- Links shoulder and elbow of a six-axis welding robot. Datum: shoulder axis on its reducer's face; z to the elbow, x forward.
- Shoulder output: 140 mm disc, six M12 on a 100 mm circle at 10, 44, 78, 190, 224 and 258°, and a 12 mm pin hole 55 mm from the axis at 134°.
- Elbow output, at z = 620 in the same plane: 100 mm disc, six M10 on a 70 mm circle at 4, 44, 84, 184, 224 and 264°, and an 8 mm pin hole 38 mm from the axis at 134°.
- Neighbours' stop lugs sweep past 7 mm inboard of that plane.
- Two stop posts with 44 mm feet and M10 screws stand inboard at (−20, 114) and (−29, 528).
- Peak torque 1,960 N·m at the shoulder, 610 at the elbow; up to 1,900 N·m sideways as the waist starts and stops, 7.2 million swings.
- Eight cables pass inside, entering and leaving on the outboard side. Both reducers need grease.
- Light: the shoulder carries it. 300 a year.

Low weight and an inner cable way call for a hollow aluminium casting. I sand cast it in A356 round one core and treat it to T6; both hubs are machined afterwards.

The hubs are 194 and 160 mm across. Between them a hood covers the cable tunnel and bows backward. Sideways swings load the arm most, so each hub's recess rises to a web 32 mm thick that runs out in the tunnel. I estimate 70 MPa there, close to what the casting bears, so it needs a fatigue test.

At 40 kN each, six M12 hold 6 × 40,000 × 0.15 × 0.05 = 1,800 N·m by friction. That is under the peak, so a 12 mm pin shares it. Hard washers spread the screw heads on the soft metal. The elbow has an 8 mm pin.

The inboard face stands 3 mm past the seats, which leaves 4 mm to the lugs. The posts' feet are sunk 8 mm, and each hub has a threaded grease port.

The part in CadQuery (millimetres):

```python
"""Lower arm. The origin lies on the shoulder axis, 100 mm inboard of the reducer's face; y points inboard."""

import math
import cadquery as cq

ARM_L = 620  # axis 2 to axis 3
DRAFT = 1.2
LEAD_IN = 0.5
NIP = 0.2  # left open over a diamond pin's collar, so that the joint closes
PIN_COLLAR = (3, 2)


def polar(r, angle, centre=(0, 0)):
    return centre[0] + r * math.cos(math.radians(angle)), centre[1] + r * math.sin(math.radians(angle))


def wrap(place, circles, inset=0):
    """A line on that workplane that runs anticlockwise round circles (u, v, r); r is negative in a hollow."""
    circles = [(cq.Vector(u, v), r - inset) for u, v, r in circles]
    runs = []
    for (a, ra), (b, rb) in zip(circles, circles[1:] + circles[:1]):
        along, lean = (b - a).normalized(), (ra - rb) / (b - a).Length
        out = along * lean + cq.Vector(along.y, -along.x) * math.sqrt(1 - lean**2)
        runs.append((a + out * ra, b + out * rb))
    line = place.moveTo(runs[0][0].x, runs[0][0].y)
    for (_, end), (onward, _) in zip(runs, runs[1:] + runs[:1]):
        line = line.lineTo(end.x, end.y)
        if (onward - end).Length > 1e-6:
            line = line.tangentArcPoint((onward.x, onward.y), relative=False)
    return line.close()


def rounded(place, corners):
    """A polygon on that workplane; a corner (u, v, r) is rounded."""
    spots = [cq.Vector(*c[:2]) for c in corners]
    if sum(a.cross(b).z for a, b in zip(spots, spots[1:] + spots[:1])) < 0:
        return rounded(place, corners[::-1])
    circles = []
    for k, corner in enumerate(corners):
        r = corner[2] if len(corner) > 2 else 0
        back, on = (spots[k - 1] - spots[k]).normalized(), (spots[(k + 1) % len(spots)] - spots[k]).normalized()
        turn = on.cross(back).z
        centre = spots[k] + (back + on) * (r / abs(turn) if r else 0)
        circles.append((centre.x, centre.y, math.copysign(r, turn)))
    return wrap(place, circles)


def oblong(place, u0, u1, v0, v1, r=0):
    return rounded(place, [(u0, v0, r), (u1, v0, r), (u1, v1, r), (u0, v1, r)])


def spin(profile, spot=(0, 0)):
    """Revolves corners (radius, level) round an axis along Y through the spot (x, z)."""
    return rounded(cq.Workplane("XY", origin=(spot[0], 0, spot[1])), profile).revolve(360, (0, 0), (0, 1))


def tapered(circles, start, end, angle=DRAFT, inset=0):
    """A prism along Y that narrows from start to end."""
    solid = wrap(cq.Workplane("XZ"), circles, inset).extrude(abs(end - start), taper=angle)
    return (solid if end < start else solid.mirror("XZ")).translate((0, start, 0))


def drill(d, mouth, floor, spots):
    """Round holes along Y, from mouth to floor, at spots (x, z)."""
    return cq.Workplane("XZ", origin=(0, mouth, 0)).pushPoints(spots).circle(d / 2).extrude(mouth - floor)


def slot(start, end, wide, top, floor):
    """A slot as wide as its cutter, milled from the inboard side."""
    circles = [(*spot, wide / 2) for spot in (start, end)]
    return wrap(cq.Workplane("XZ", origin=(0, top, 0)), circles).extrude(top - floor)


def zero_notch(level, closed, out, angle, centre=(0, 0)):
    """One of a pair across a joint, between two radii: a 3 mm gauge enters both when the joint stands at zero"""
    return slot(polar(closed, angle, centre), polar(out, angle, centre), 3, level + 3, level - 3)


SHOULDER_CARRIER_D, ELBOW_CARRIER_D = 140, 100
GREASE_PLUG, GREASE_WAY = (8, 8, 12), 5  # DIN 908: thread, length, collar; the drill behind it
SHOULDER_STOP_R = 116
SHOULDER_LUGS = (-73.5, 208.5)
ARM_Y, HUB_Y, ARM_RIM_Y = -97, -100, -134  # inner face, reducer seats, outer rim of the hubs
ARM_SIDE = [(0, 0, 97), (442, 345, -450), (162, 428, -170), (0, ARM_L, 80), (482, 330, 600)]
HOOD = [(40, -110, 100, 4), (110, -116, 66, 20), (180, -122, 32, 44), (250, -126, 10, 56), (320, -127, -1, 60), (390, -126, -1, 58), (460, -120, 8, 46), (530, -108, 50, 20), (600, -96, 84, 4)]  # level, back, front, height
HOOD_Y, ARM_WALL = -122, 9
RECESS_Y = -120
WEB_Y, WEB_RISE = -129, (10, 40)  # its face; where it rises, from the hub's middle
WEB_RUN_OUT = (-146, ARM_Y, ARM_Y, ARM_Y, -140)  # the line of its two slopes, at the tunnel's five levels
SHOULDER_RECESS = [(0, 0, 85), (-46, 150, 50)]
ELBOW_RECESS = [(0, ARM_L, 69), (-50, 505, 39)]
TUNNEL = [(120, -96, 4, -152), (220, -102, -4, -160), (320, -106, -17, -171), (420, -101, -17, -165), (520, -85, -10, -150)]  # level, back, front, outer side
SHOULDER_BOSS, ELBOW_BOSS = (142, -131), (108, -140)  # diameter, face
HUB_TURN = 44  # the line through the two groups of bolts
SHOULDER_BOLTS = [polar(50, HUB_TURN + a + b) for a in (0, 180) for b in (-34, 0, 34)]  # M12
ELBOW_BOLTS = [polar(35, HUB_TURN + a + b, (0, ARM_L)) for a in (0, 180) for b in (-40, 0, 40)]  # M10
HUB_PORTS = [(60, -62, (0, 0), SHOULDER_BOSS[1] + 2), (43, -46, (0, ARM_L), ELBOW_BOSS[1] + 2)]  # for grease: radius, angle, hub, the plug's seat
GREASE_GROOVE = (14, 3)  # in the hub's seat, from the port to the reducer's bore
SHOULDER_DOWEL = (12, 36, polar(55, HUB_TURN + 90))  # diameter, length, spot
ELBOW_DOWEL = (8, 28, polar(38, HUB_TURN + 90, (0, ARM_L)))
ELBOW_STOP_R = 96
STOP_FOOT = (44, 8)  # diameter, length; the foot is sunk in the arm
ARM_STOPS = [polar(SHOULDER_STOP_R, 100), polar(ELBOW_STOP_R, -107.5, (0, ARM_L))]
ARM_CLIPS = [(-44, 112, 23), (-41, 538, 28)]  # the harness is held at both mouths of the tunnel: x, z, way to the screw
ARM_CLIP_SCREWS = [(x - reach, z) for x, z, reach in ARM_CLIPS]  # M6
ELBOW_LUGS = (82, -2)


def hood_section(z, back, front, height):
    """The lower arm's outer side at that level: two flanks and a crown."""
    x, half, steps = (back + front) / 2, (front - back) / 2, 12
    turns = [math.pi * k / steps for k in range(steps + 1)]
    points = [(x + half * math.copysign(abs(math.cos(t)) ** 0.9, math.cos(t)), HOOD_Y - height * abs(math.sin(t)) ** 0.8) for t in turns]
    return cq.Workplane("XY", origin=(0, 0, z)).spline(points).close().val()


def arm_recess(outline, hub, inward):
    """The hollow round a hub, down to its floor and its web."""
    foot, top = (hub + inward * along for along in WEB_RISE)
    floor = rounded(
        cq.Workplane("YZ", origin=(-150, 0, 0)),
        [(-200, hub - inward * 120), (RECESS_Y, hub - inward * 120), (RECESS_Y, foot, 20), (WEB_Y, top, 20), (WEB_Y, ARM_L / 2), (-200, ARM_L / 2)],
    ).extrude(300)
    hollow = tapered(outline, -190, ARM_Y, 3, inset=-3.5).intersect(floor)
    return hollow.edges("not |X").filter(lambda e: e.positionAt(0.5).y > WEB_Y - 0.1).fillet(4)


def lower_arm_outside():
    arm = tapered(ARM_SIDE, ARM_Y, ARM_RIM_Y).faces("<Y").edges().fillet(5)
    hood = cq.Workplane(obj=cq.Solid.makeLoft([hood_section(*row) for row in HOOD]))
    arm = arm.union(hood.intersect(tapered(ARM_SIDE, ARM_Y - 5, -190, inset=1.5)))
    arm = arm.cut(arm_recess(SHOULDER_RECESS, 0, 1)).cut(arm_recess(ELBOW_RECESS, ARM_L, -1))
    for (d, face), centre in ((SHOULDER_BOSS, (0, 0)), (ELBOW_BOSS, (0, ARM_L))):
        arm = arm.union(spin([(0, RECESS_Y + 2), (d / 2 + 2, RECESS_Y + 2), (d / 2, face, 3), (0, face)], centre))
    valley = [(*polar(r, HUB_TURN + 90), 17) for r in (-46, 46)]
    return arm.cut(tapered(valley, SHOULDER_BOSS[1] - 1, SHOULDER_BOSS[1] + 6, 30))


def lower_arm_room():
    floor = ARM_Y - ARM_WALL
    sections = [
        rounded(cq.Workplane("XY", origin=(0, 0, z)), [(back, floor, 8), (front, floor, 8), (front - 4, outer, 26), (back + 4, outer, 26)]).val()
        for z, back, front, outer in TUNNEL
    ]
    troughs = [
        oblong(cq.Workplane("XY", origin=(0, 0, z)), back - 2, front + 2, -200, slope, 12).val()
        for (z, back, front, _), slope in zip(TUNNEL, WEB_RUN_OUT)
    ]
    tunnel = cq.Workplane(obj=cq.Solid.makeLoft(sections))
    return tunnel.intersect(cq.Workplane(obj=cq.Solid.makeLoft(troughs, True)))


def hub_seat(d, hub):
    """The bore for a reducer's carrier, with a chamfer at its mouth."""
    r = d / 2
    return spin([(0, ARM_Y), (r + LEAD_IN, ARM_Y), (r, ARM_Y - LEAD_IN), (r, HUB_Y), (0, HUB_Y)], hub)


def hub_port(r, angle, hub, level):
    """A grease port in a hub, and its groove in the reducer's seat."""
    (wide, deep), spot = GREASE_GROOVE, polar(r, angle, hub)
    size, length, collar = GREASE_PLUG
    return [
        drill(collar + 1, level - 2, level, [spot]),
        drill(size, level, level + length + 2, [spot]),
        drill(size - 1, level, level + length + 5, [spot]),
        drill(GREASE_WAY, level, HUB_Y, [spot]),
        slot(hub, polar(r - 4, angle, hub), wide, ARM_Y, HUB_Y - deep),
    ]


def dowel_hole(d, length, spot):
    """A reamed hole, the drill that goes before it, and a recess for the diamond pin's collar."""
    depth = length / 2 + 1
    return [
        drill(d, HUB_Y, HUB_Y - depth, [spot]),
        drill(d - 0.2, HUB_Y, HUB_Y - depth - 2, [spot]),
        drill(d + PIN_COLLAR[0] + 1, HUB_Y, HUB_Y - PIN_COLLAR[1] - NIP, [spot]),
    ]


STOP_SEATS = [
    drill(STOP_FOOT[0], ARM_Y, ARM_Y - STOP_FOOT[1], ARM_STOPS),
    drill(10, ARM_Y - STOP_FOOT[1], WEB_Y, ARM_STOPS),
]
HUB_CUTS = [
    hub_seat(SHOULDER_CARRIER_D, (0, 0)),
    hub_seat(ELBOW_CARRIER_D, (0, ARM_L)),
    # clearance holes, and counterbores for the washers
    drill(13.5, SHOULDER_BOSS[1], HUB_Y, SHOULDER_BOLTS),
    drill(25, SHOULDER_BOSS[1], HUB_Y - 16.5, SHOULDER_BOLTS),
    drill(11, ELBOW_BOSS[1], HUB_Y, ELBOW_BOLTS),
    drill(21, ELBOW_BOSS[1], HUB_Y - 20, ELBOW_BOLTS),
    *(tool for port in HUB_PORTS for tool in hub_port(*port)),
    *dowel_hole(*SHOULDER_DOWEL),
    *dowel_hole(*ELBOW_DOWEL),
    # threads for the clips, and their tap drill
    drill(6, WEB_Y, WEB_Y + 12, ARM_CLIP_SCREWS),
    drill(5, WEB_Y, WEB_Y + 15, ARM_CLIP_SCREWS),
    zero_notch(ARM_Y, 82, ARM_SIDE[0][2] + 4, SHOULDER_LUGS[0]),
    zero_notch(ARM_Y, 64, ARM_SIDE[3][2] + 4, ELBOW_LUGS[0], (0, ARM_L)),
]

arm = lower_arm_outside().cut(lower_arm_room())
for tool in HUB_CUTS + STOP_SEATS:
    arm = arm.cut(tool)

result = arm
```
